The housing keeps a pool cleaner's electrics dry at 2 m depth, and with the centre of its lid joint as datum it covers a battery 56.4 x 68 x 37.6 mm that starts 3 mm up at x = -49.5, with a 6 mm foam sheet to press it down, and a 64 x 62 mm board at x = 45. Two motors with 35.8 mm cans lie back to back along y, 55 mm up, on end caps that seat at y = ±50.5, each with a 40 mm spigot, an O-ring of 2.5 mm cord and four screws at ±26.5 and ±15 mm from the shaft. It hangs from four shell bosses at x = ±99, y = ±14, 31 mm up, carries a foam float above the battery, sees motor cans near 95 °C, and is needed 30,000 times a year.

Hot cans inside and seals all round call for a stiff plastic that keeps its size, so I mould it in glass-filled PBT.

A box open at the bottom, 162 x 72 x 45 mm inside, takes battery and board side by side. The 45 mm height squeezes the foam from 6 to 4.4 mm. An arch of 22 mm radius rises through the roof for the motors and is open to the box, so one core forms both. Walls are 4 mm: at 2 m depth a clamped 72 mm span sees 0.02 x 72² / (2 x 4²) = 3.2 MPa.

Each tube end has a 44 mm bore, which squeezes the O-ring by 20 per cent, and a 20° lead-in so that it isn't cut. The 12.5 mm flange leaves room for a seal inside its ten screws. Four hollow towers reach the shell's bosses, and two pegs on the roof hold the float.

The part in build123d (millimetres):

```python
"""Pump housing. A box for battery and board, under a tube for the two motors.
z = 0 is the floor that the cleaner runs on; the centre of the lid joint lies at (0, 0, 81)."""

import math
from build123d import *

DRAFT = 1.0
PUMP_Z = 136
SMALL_BOSS = 6.4
HARD_PILOT = 2.5  # for 2.9 mm thread-forming screws in glass-filled plastic
BIG_CLEAR = 4.5
MOTOR_S = 50.5
SPIGOT_D = 40
TUBE_R = 24.2
ARCH_R = 22
GLAND_D, GLAND_W, LEAD_IN, LEAD_ANGLE = 44, 3.3, 1.9, 20  # its bore opens to 45.4 (ISO 3601-2)
CAP_SCREWS = [(i * 26.5, j * 15) for i in (1, -1) for j in (1, -1)]
BOX_X, BOX_Y, BOX_R, BOX_WALL, BOX_Z, BOX_ROOF = 81, 36, 6, 4, 81, 126  # dry room for battery and board
FLANGE = 12.5
FLANGE_T = 4
LID_SCREWS = [*((x, j * (BOX_Y + 8.5)) for x in (-74, -36, 36, 74) for j in (1, -1)), (BOX_X + 8.5, 0), (-BOX_X - 8.5, 0)]
TOWERS, TOWER_D, TOWER_Z, TOWER_T = [(i * 99, j * 14) for i in (1, -1) for j in (1, -1)], 16, 112, 3
FLOAT_X = -45.5
FLOAT_PEGS = (-22, 22)
FLOAT_PEG = (4.6, 20)
TURNS = [Rot(Z=0), Rot(Z=180)]


def tan(degrees):
    return math.tan(math.radians(degrees))


def level(z):
    return Plane.XY.offset(z)


def across(y):
    """The upright plane at y: its sketch axes are x and z, and it looks toward -y."""
    return Plane.XZ.offset(-y)


def both(half):
    """A whole outline from its right half, which is listed from the bottom up."""
    return [*half, *((-u, v, r) for u, v, r in reversed(half))]


def outline(corners, grow=0.0):
    """A polygon of corners (u, v, radius), listed anticlockwise and grown all round."""
    spots, ends = [Vector(u, v) for u, v, _ in corners], []
    for k, (spot, (_, _, radius)) in enumerate(zip(spots, corners)):
        come, go = (spot - spots[k - 1]).normalized(), (spots[(k + 1) % len(spots)] - spot).normalized()
        turn = math.atan2(come.cross(go).Z, come.dot(go))
        out = (come + go).normalized().cross(Vector(0, 0, 1))
        spot += out * (grow / math.cos(turn / 2))
        radius = radius and max(radius + math.copysign(1, turn) * grow, 0.3)
        back = radius * abs(math.tan(turn / 2))
        ends.append((spot - come * back, spot - out * math.copysign(radius, turn) * (1 / math.cos(turn / 2) - 1), spot + go * back))
    edges = []
    for (start, crown, end), after in zip(ends, ends[1:] + ends[:1]):
        edges += [Edge.make_three_point_arc(start, crown, end)] if (end - start).length > 1e-6 else []
        edges.append(Edge.make_line(end, after[0]))
    return Face(Wire(edges))


def oblong(half_u, half_v, radius, u=0.0, v=0.0):
    return [(u + i * half_u, v + j * half_v, radius) for i, j in ((1, -1), (1, 1), (-1, 1), (-1, -1))]


def ruled(*faces):
    return Solid.make_loft([face.outer_wire() for face in faces], ruled=True)


def drafted(plane, corners, height, draft=DRAFT, grow=0.0):
    """A prism on a plane that narrows by its draft as it leaves the plane."""
    return ruled(plane * outline(corners, grow), plane.offset(height) * outline(corners, grow - abs(height) * tan(draft)))


def post(plane, u, v, d, height, draft=DRAFT):
    """A round boss or core pin of diameter d at the plane."""
    base = Plane(plane.from_local_coords((u, v, 0)), z_dir=plane.z_dir * math.copysign(1, height))
    if not draft:
        return Solid.make_cylinder(d / 2, abs(height), base)
    return Solid.make_cone(d / 2, d / 2 - abs(height) * tan(draft), abs(height), base)


def box_outline():
    return oblong(BOX_X, BOX_Y, BOX_R)


def arch(half, low, draft=DRAFT):
    """An upright outline with a round top about the pump's axis."""
    return both([(half + (PUMP_Z - low) * tan(draft), low, 0), (half - half * tan(draft), PUMP_Z + half, half - 0.05)])


flange, end = level(BOX_Z), BOX_Y + 1
with BuildPart() as housing:
    add(drafted(flange, box_outline(), BOX_ROOF + BOX_WALL - BOX_Z, grow=BOX_WALL))
    fillet(housing.faces().sort_by(Axis.Z)[-1].edges(), BOX_WALL + 1.5)
    add(drafted(across(50), arch(ARCH_R + BOX_WALL, BOX_ROOF - 5), 100, 0) & drafted(flange, box_outline(), 90, grow=BOX_WALL))
    add(drafted(flange, box_outline(), FLANGE_T, grow=FLANGE))
    for turn in TURNS:
        add(turn * post(across(-end + 2), 0, PUMP_Z, 2 * TUBE_R + 0.4, MOTOR_S - end + 2, 0.6))
        for x, z in CAP_SCREWS:
            web = Plane((0, -end, PUMP_Z), x_dir=(x, 0, z), z_dir=(0, -1, 0))
            add(turn * drafted(web, oblong(3, 1.4, 0, u=TUBE_R + 1.5), MOTOR_S - end, 0.6))
            add(turn * post(across(-end), x, PUMP_Z + z, SMALL_BOSS + 0.6, MOTOR_S - end, 0.6))
    add([post(flange, x, y, SMALL_BOSS + 0.4, 13) for x, y in LID_SCREWS])
    add([drafted(flange, oblong(1.2, 2.6, 0, x, y * 0.9) if y else oblong(2.6, 1.2, 0, x * 0.95), 12) for x, y in LID_SCREWS])
    add([post(flange, x, y, TOWER_D, TOWER_Z - BOX_Z) for x, y in TOWERS])
    add([drafted(flange, oblong(5, 1.5, 0, x * 0.89, y), TOWER_Z - BOX_Z - 1) for x, y in TOWERS])
    add([post(level(BOX_ROOF + BOX_WALL), FLOAT_X, y, *FLOAT_PEG, 0.6) for y in FLOAT_PEGS])
    room = drafted(flange, box_outline(), BOX_ROOF - BOX_Z)
    add(room.fillet(1.5, room.faces().sort_by(Axis.Z)[-1].edges()), mode=Mode.SUBTRACT)
    add(drafted(across(50), arch(ARCH_R, BOX_ROOF - 5), 100, 0) & drafted(flange, box_outline(), 90), mode=Mode.SUBTRACT)
    for turn in TURNS:
        face = across(-MOTOR_S)
        add(turn * post(face, 0, PUMP_Z, SPIGOT_D + 0.4, -20, 0.5), mode=Mode.SUBTRACT)
        add(turn * post(face, 0, PUMP_Z, GLAND_D + 0.06, -LEAD_IN - GLAND_W, 0.5), mode=Mode.SUBTRACT)
        add(turn * post(face, 0, PUMP_Z, GLAND_D + 2 * LEAD_IN * tan(LEAD_ANGLE), -LEAD_IN, LEAD_ANGLE), mode=Mode.SUBTRACT)
        add([turn * post(face, x, PUMP_Z + z, HARD_PILOT, -13, 0.5) for x, z in CAP_SCREWS], mode=Mode.SUBTRACT)
    add([post(flange, x, y, HARD_PILOT, 11, 0.5) for x, y in LID_SCREWS], mode=Mode.SUBTRACT)
    add([post(flange, x, y, TOWER_D - 2 * TOWER_T, TOWER_Z - TOWER_T - BOX_Z) for x, y in TOWERS], mode=Mode.SUBTRACT)
    add([post(level(TOWER_Z), x, y, BIG_CLEAR, -TOWER_T - 1, 0) for x, y in TOWERS], mode=Mode.SUBTRACT)

result = housing.part
```
